Three pins of a mains inlet each need a terminal that joins the pin to a soldered wire: 600,000 a year.

Datum is the rear end of the plastic boss round the pin, 5.6 x 4.6, on the pin's axis. A spigot 2.4 x 2 comes out of it, and its end will be upset over your part, which may be 0.8 thick there. The wire, 2.4 over its insulation, arrives from the rear, parallel to the pin. It must hold by itself while it is being soldered. Afterwards a shrink sleeve, 4.8 before shrinking and 10 long, covers the joint.

Current is 10 A, continuous. The next pin is 7 away in the direction of the spigot's 2 mm side, so stay under 6 wide that way. The circuit board begins 14.5 behind the boss.

Copper strip 0.8 thick solders well and carries the current in a small width. The tag is 4.8 wide, stamped in a progressive die, tumbled and tinned.

Its flat end has a hole of 2.44 x 2.04, so it fits the rectangular spigot and cannot turn on it. The strip runs 4.4 to the side and then bends rearward with an inside radius of 0.8. This puts the wire beside the upset head, in line with its own direction, and lets the sleeve slide straight over the joint.

The leg ends 8.5 behind the boss. A 2 mm eye lets the wire be hooked in before soldering, with 1.4 of copper left at both sides and at the end.

The section across the eye is 2.8 x 0.8 = 2.2 mm², or 4.5 A/mm² at 10 A, over a very short length. Rounded corners spare the sleeve.

The model, in CadQuery:

```python
"""Solder tag. Origin: on the end of the pin's boss. The wire is hooked through the eye before it is soldered."""

import cadquery as cq

PIN_T = 2
SPIGOT = 2.4
TAG_W = 4.8
TAG_T = 0.8
TAG_X = 4.4
TAG_L = 8.5
TAG_EYE = 2

half = TAG_W / 2
outside = TAG_X + TAG_T / 2
inside = TAG_X - TAG_T / 2
bend_x = inside - TAG_T  # the bend's inner radius is TAG_T

tag = (
    cq.Workplane("XZ")
    .moveTo(-half, 0)
    .lineTo(bend_x, 0)
    .tangentArcPoint((outside, -2 * TAG_T), relative=False)
    .lineTo(outside, -TAG_L)
    .lineTo(inside, -TAG_L)
    .lineTo(inside, -2 * TAG_T)
    .tangentArcPoint((bend_x, -TAG_T), relative=False)
    .lineTo(-half, -TAG_T)
    .close()
    .extrude(half, both=True)
)
tag = tag.edges("|Z and <X").fillet(half - 0.2)
tag = tag.edges("|X and <Z").fillet(1.5)
tag = tag.cut(cq.Workplane("XY").box(SPIGOT + 0.04, PIN_T + 0.04, 3 * TAG_T))

eye = (
    cq.Workplane("YZ", origin=(TAG_X, 0, half - TAG_L))
    .circle(TAG_EYE / 2)
    .extrude(TAG_T, both=True)
)

result = tag.cut(eye)
```
